On the positive end of an 18650 cell, the 8 mm cap lies level with the can's rim, which is at the opposite polarity. A groove between them runs from 8 to 11 mm diameter, and the can is 18.6 mm across with a 0.5 mm edge radius. A metal strip 10 mm wide is welded to the cap and crosses the rim on its way out, so an insulator must keep the two apart. The strip touches the cap through a raised spot 0.3 mm high and 6.1 mm across at its base. Each battery has two such ends, which makes 100,000 insulators a year.

The strip must reach the cap but never the rim, a few volts apart. Adhesive-backed insulating paper, die cut as a plain ring, stays in place while the strip is welded.

Thickness is set by the raised spot: at 0.25 mm the ring is 0.05 mm thinner than the spot is high, so the metal meets the cap before the paper holds it off. The 9 mm hole clears the 8 mm cap by 0.5 mm all round and the spot by about 1.4 mm, which keeps paper away from the weld.

The outside is 17.5 mm. The can's flat end stops at 17.6 mm, where the edge radius begins, so the ring covers nearly all of the flat without curling over the edge.

CAD program (CadQuery, mm):

```python
"""Terminal ring. Keeps the strip on a positive cap off the can's rim."""

import cadquery as cq

RING_D, RING_HOLE_D, RING_T = 17.5, 9, 0.25

result = (
    cq.Workplane("XY")
    .circle(RING_D / 2)
    .circle(RING_HOLE_D / 2)
    .extrude(RING_T)
)
```
